Two axes of a large robot arm have mechanical end stops, for the case that the control fails. One design of pin shall serve both. Each sits in a blind bore 45 mm deep in an iron casting; the bore's diameter is made to suit, in a boss at least 76 mm across. Distances below run outward from the casting's face.

1. First axis: the pin pushes a steel ring that lies 85 to 105 mm out. The surface under the ring, at 105 mm, must not be touched. Force 36.6 kN (12 kN m at 328 mm).
2. Second axis: the pin meets rubber buffers centred 40 mm out. Force 59.7 kN (16 kN m at 268 mm).

Both forces are the drives' push alone. If the control fails, the arm can also run in at full speed with its load of 210 kg: 2.92 m from the first axis at 120 degrees a second, or 2.57 m from the second at 115. Each axis ends on a rubber buffer 16 mm thick; the first axis's ring meets it.

The pin must never work loose and has no room for a nut. It may not bend permanently. 80 a year.

The first axis decides the size. The pin stands out 102 mm, which leaves 3 mm to the surface below and overlaps the ring by 17 mm. The force acts about 93.5 mm out, so the bending moment is 36.6 x 93.5 = 3.4 kN m. On a diameter of 39.8 mm that gives 550 MPa. Tempered 42CrMo4 bar yields at about 650 MPa in this thickness. A 35 mm pin would reach about 810 MPa and bend. The second axis gives only 2.4 kN m.

That covers the drives' push, but not an arm that runs in at full speed: as drawn, the pin then bends. It yields at 4.0 kN m, which is 43 kN on the first axis and 100 kN on the second. The 210 kg alone bring 0.5 x 210 x 6.1² = 3.9 kJ on the first axis and 0.5 x 210 x 5.2² = 2.8 kJ on the second. Even with the drives off, stopping them takes about 90 mm and 28 mm of travel at the pin, and the buffers are 16 mm thick. No pin cures this within the brief. Even a buffer that gave way by its whole 16 mm at a constant force would push with at least 240 kN on the first axis and 170 kN on the second, and 240 kN would take a pin of 70 mm in a boss of 76.

Before the pin is made, the lead engineer has to choose between two ways out. One is dampers in place of the buffers, which stay below 43 and 100 kN, with at least 90 and 28 mm of travel and more for the arm's own mass. They cost the axes at least 16 and 6 degrees, as overrun or out of their working range. The other keeps the buffers, and a monitor independent of the control holds both axes slow near their ends. At 43 and 100 kN, 16 mm take at most 0.7 and 1.6 kJ, so that means well below 50 and 85 degrees a second. Either way, the drives must be off. With its drive still pushing, only about 6 of the 43 kN would be left to stop the first axis: a damper's travel at full speed would grow to some 600 mm, and a buffer's 16 mm would take only 0.1 kJ. So a switch ahead of each stop must also cut the drives' power, independently of the control.

The 43 and 100 kN are the pin's limits, and the iron's may be lower. At these forces the pin presses the mouth of its bore with about 390 and 520 MPa, and under the drives' push alone with about 335 and 310 MPa. Common ductile iron yields at about 320 MPa, and a crushed mouth could let the pin work loose. So the lead engineer first has to settle what pressure the castings' iron bears; if that is less, it sets the dampers' force or the axes' speed.

The pin is turned from tempered bar, so no hardening follows. Its 45 mm seat is ground to 40.03 mm and pressed into a 40 mm bore; friction holds it without a nut. The bore is made to 40 M7 (39.975 to 40.000 mm), which leaves 0.03 to 0.055 mm of squeeze; an H7 bore could leave only 0.005 mm. The free length is 0.2 mm thinner, which shows where the seat ends and spares grinding there. A taper 2 mm long leads the seat into the bore, and the outer end has a 2 mm chamfer.

A fully round seat would shut air into the blind bore, and the air could keep the pin off the bottom or push it back out. So a flat 0.3 mm deep is milled along the whole seat and 2 mm past the casting's face, where it lets the air out. It is 7 mm wide and costs about a twentieth of the grip. The pin is pressed in with the flat toward the arm's axis or away from it, as the push comes from the sides.

The part in build123d (millimetres):

```python
"""Stop pin."""

import math
from dataclasses import dataclass
from functools import cache, cached_property
from build123d import *

FOREARM_LENGTH = 1100
FLANGE_AHEAD = 215
SPINDLE_AHEAD, SPINDLE_TILT = 420, 30
PLAY = 0.04  # comes off a spigot or shaft that slides into its seat


def cos(angle):
    return math.cos(math.radians(angle))


def tan(angle):
    return math.tan(math.radians(angle))


def turned(profile, on=Plane.XY, mode=Mode.ADD):
    """A profile of (radius, z) or (radius, z, corner radius) revolved about a work plane's normal."""
    add(Solid.revolve(rounded(profile).moved(Rot(90, 0, 0)), 360, Axis.Z).moved(on.location), mode=mode)


def rounded(points, r=0.0):
    """A polygon with corners of radius r, or of a point's own third number."""
    face = Face(Wire.make_polygon([(p[0], p[1], 0) for p in points]))
    for p in points:
        if radius := p[2] if len(p) > 2 else r:
            face = face.fillet_2d(radius, [min(face.vertices(), key=lambda v: math.dist((v.X, v.Y), p[:2]))])
    return face


HOLLOW_DEEP = 40
MITRE_HUB = (-33, -8)
BELT_PITCH = 5
BELT_BACK = 1.2
PULLEY_TEETH = 56
PULLEY_R = PULLEY_TEETH * BELT_PITCH / math.tau
ROLLER_D = 47


@dataclass(frozen=True)
class Belt:
    """It runs 1:1 from a pulley at x = -centres to one at the origin; a roller on its back bends the span on one side of y inward."""
    centres: int
    length: int
    wide: int
    z: int  # inner face of its pulleys
    roller_x: int
    side: int

    @property
    def face(self):
        return self.wide + 5

    @property
    def top(self):
        return self.z + self.face

    def runs(self, y):
        """Clockwise from the back of the driving pulley, with the roller at y: each stretch's length, and how it curves to the left."""
        r = ROLLER_D / 2 + BELT_BACK + PLAY
        spans = [math.hypot(x, y) for x in (self.centres + self.roller_x, self.roller_x)]
        fall, rise = (math.asin((PULLEY_R + r) / span) - math.asin(y / span) for span in spans)
        before, after = (math.sqrt(span ** 2 - (PULLEY_R + r) ** 2) for span in spans)
        bend = -1 / PULLEY_R
        return [(PULLEY_R * (math.pi / 2 + fall), bend), (before, 0), (r * (fall + rise), 1 / r), (after, 0), (PULLEY_R * (math.pi + rise), bend), (self.centres, 0), (PULLEY_R * math.pi / 2, bend)]

    @cached_property
    def roller_y(self):
        """Where the roller stands when the belt is taut."""
        low, high = 0, PULLEY_R
        while high - low > 1e-6:
            y = (low + high) / 2
            low, high = (y, high) if sum(long for long, _ in self.runs(y)) > self.length else (low, y)
        return low

    def point(self, s, h):
        """The point s along the loop, h outside the pitch line."""
        x, y, heading, s = -self.centres - PULLEY_R, 0, math.pi / 2, s % self.length
        for long, curve in self.runs(self.roller_y):
            step = min(s, long)
            turn, chord = step * curve, 2 * math.sin(step * curve / 2) / curve if curve else step
            x, y, heading, s = x + chord * math.cos(heading + turn / 2), y + chord * math.sin(heading + turn / 2), heading + turn, s - step
        return x - h * math.sin(heading), self.side * (y + h * math.cos(heading))


A5_BELT = Belt(centres=305, length=910, wide=25, z=139, roller_x=-146, side=1)
A6_BELT = Belt(centres=215, length=730, wide=15, z=116, roller_x=-100, side=-1)
STOP_PIN_D = 40
STOP_PIN_DEEP = 45
STOP_PIN_OUT = 102
_r = STOP_PIN_D / 2 + 0.015
STOP_PIN = [(0, -STOP_PIN_DEEP), (_r - 1, -STOP_PIN_DEEP), (_r, 2 - STOP_PIN_DEEP), (_r, 0), (_r - 0.1, 1), (_r - 0.1, STOP_PIN_OUT - 2), (_r - 2, STOP_PIN_OUT), (0, STOP_PIN_OUT)]
STOP_PIN_FLAT, STOP_PIN_FLAT_END = _r - 0.3, 2  # lets the air out of the blind bore: its distance from the pin's middle, and how far it runs past the casting's face


@cache
def make_stop_pin():
    """Pressed into the castings of both axes. z = 0 is the casting's face, and the free end points to +z."""
    with BuildPart() as part:
        turned(STOP_PIN)
        add(Solid.make_box(1, 10, STOP_PIN_DEEP + STOP_PIN_FLAT_END, Plane((STOP_PIN_FLAT, -5, -STOP_PIN_DEEP))), mode=Mode.SUBTRACT)  # on the +x side; the push comes along y
    return part.part


ARM_REAR = -200
PLATE_THICK = 25
A5_BOX_X, A6_BOX_X = -A5_BELT.centres, -A6_BELT.centres
A5_BOX_HUB, A6_BOX_HUB = ([FOREARM_LENGTH + x + z for z in MITRE_HUB] for x in (A5_BOX_X, A6_BOX_X))
A6_SHAFT_D, A6_END_PLAY = 20, 1.5
_r, _z0, _z1 = (A6_SHAFT_D - 0.01) / 2, ARM_REAR - PLATE_THICK - HOLLOW_DEEP + A6_END_PLAY, A6_BOX_HUB[1] - A6_END_PLAY
CROSS_BEARING = (18, 24, 16)
_r, _floor = CROSS_BEARING[1] / 2 - 0.015, A6_BELT.top - CROSS_BEARING[2]
FLANGE_BORE = 80
SLEEVE_FLAT = 94
NECK_R = 53
NECK_LONG = SPINDLE_AHEAD - FLANGE_AHEAD - SLEEVE_FLAT / cos(SPINDLE_TILT)
_r, _tip = FLANGE_BORE / 2 - PLAY, NECK_LONG + NECK_R * tan(SPINDLE_TILT) + 1

result = make_stop_pin()
```
